Four people share one water bath, and its cover must hold a full 1 L round flask (131 mm across) for each of them, 52 N in all, or let a 105 mm beaker through at each place. It sits loose on the tank, over steam and water up to 100 °C, lifts off by hand for wiping with detergent or ethanol, and must not let pressure build. With the tank's centre and the top of its rim as datum, the mouth is 326 x 296 mm with 50 mm corners, the walls lean in 3° going down, the flat rim extends to 352 x 320 and rounds into the walls at a radius of 4 mm, and the water stands 36 mm down; at each place a loose reducing ring, 120 mm across and 0.8 thick, must lie flush and centred, and 3,000 covers are needed a year.

Steam and wiping call for 304 sheet, here 1.2 mm thick; its stiffness under four flasks, 13 N each, is still to be tested. The blank is laser-cut, then one die sinks the ledges and folds the lips, and the openings are pierced last. Piercing leaves a burr under the openings, just where fingers hook in to lift the cold cover, so both edges of each opening are then deburred and rounded by 0.2 to 0.3 mm. The blank's outline is deburred and rounded as much while it is still flat, before it goes into the die.

The 110 mm openings pass a 105 mm beaker and cradle a 131 mm flask. At a pitch of 155 x 140 mm, neighbouring flasks stay 9 mm apart the short way. Round each opening a ledge 0.8 mm deep takes the reducing ring flush, with 5 mm of lap, and its sloped step centres the ring.

The deck hangs 10 mm below the rim. A 1 L flask then reaches about 41 mm below the rim and dips 5 mm into the water; with the deck at rim height it would hang clear of it.

Four lips rest on the rim and stand 0.6 mm off the walls, which centres the cover. They are 214 and 188 mm long and end before the tank's rounded corners, so they fold along straight lines. The open gap at the corners lets steam out.

The part in build123d (millimetres):

```python
"""Cover; z = 0 is the top of its deck, 10 mm below the top of the tank's rim."""

from build123d import *

S = 0.8
TOP = 220
TANK_W = 326
TANK_D = 296
TANK_R = 50
DECK = 210
COVER_T = 1.2
DECK_GAP, LIP_W, LIP_LEAN, LIP_X, LIP_Y = 4, 10, 0.6, 214, 188
PLACES = [(x, y) for y in (-70, 70) for x in (-77.5, 77.5)]
BORES, LAP = (110, 80, 50), 5  # each ring or cap laps so far over the bore that it closes
EDGE_R = 0.25  # 0.2 to 0.3 at the openings, where fingers hook in; the outline is rounded as much in the flat blank, but drawn square


def bent(points, t):
    """Section of a sheet along its middle line, bent at an inner radius of one thickness."""
    with BuildSketch() as section:
        with BuildLine():
            FilletPolyline(*points, radius=1.5 * t)
        trace(line_width=t)
    return section.sketch


def ledge(bore, d, t=S):
    """An annulus with its top at z = 0, sunk round its bore by the thickness of the next ring."""
    step = bore / 2 + LAP + S
    with BuildPart() as piece:
        with BuildSketch(Plane.XZ):
            add(bent([(bore / 2, -S - t / 2), (step, -S - t / 2), (step + 2 * t - S, -t / 2), (d / 2, -t / 2)], t))
        revolve()
    return piece.part


def lip_section(wall):
    """Middle line of a lip that climbs the tank's wall at this distance from the centre."""
    low, high, near = -COVER_T / 2, TOP - DECK + COVER_T / 2, wall - COVER_T / 2
    return [(wall - DECK_GAP, low), (near - 2 * LIP_LEAN, low), (near - LIP_LEAN, high), (wall + LIP_W, high)]


seat = BORES[0] + 4 * LAP
with BuildPart() as cover:
    with BuildSketch():
        RectangleRounded(TANK_W - 2 * DECK_GAP, TANK_D - 2 * DECK_GAP, TANK_R - DECK_GAP)
        with Locations(*PLACES):
            Circle(seat / 2, mode=Mode.SUBTRACT)
    extrude(amount=-COVER_T)
    with Locations(*PLACES):
        add(ledge(BORES[0], seat, COVER_T))
    for plane, wall, length in ((Plane.XZ, TANK_W / 2, LIP_Y), (Plane.YZ, TANK_D / 2, LIP_X)):
        with BuildSketch(plane):
            add(bent(lip_section(wall), COVER_T))
            mirror(about=Plane.YZ)
        extrude(amount=length / 2, both=True)
    fillet([e for e in cover.edges().filter_by(GeomType.CIRCLE) if abs(e.radius - BORES[0] / 2) < 0.01], EDGE_R)

result = cover.part
```
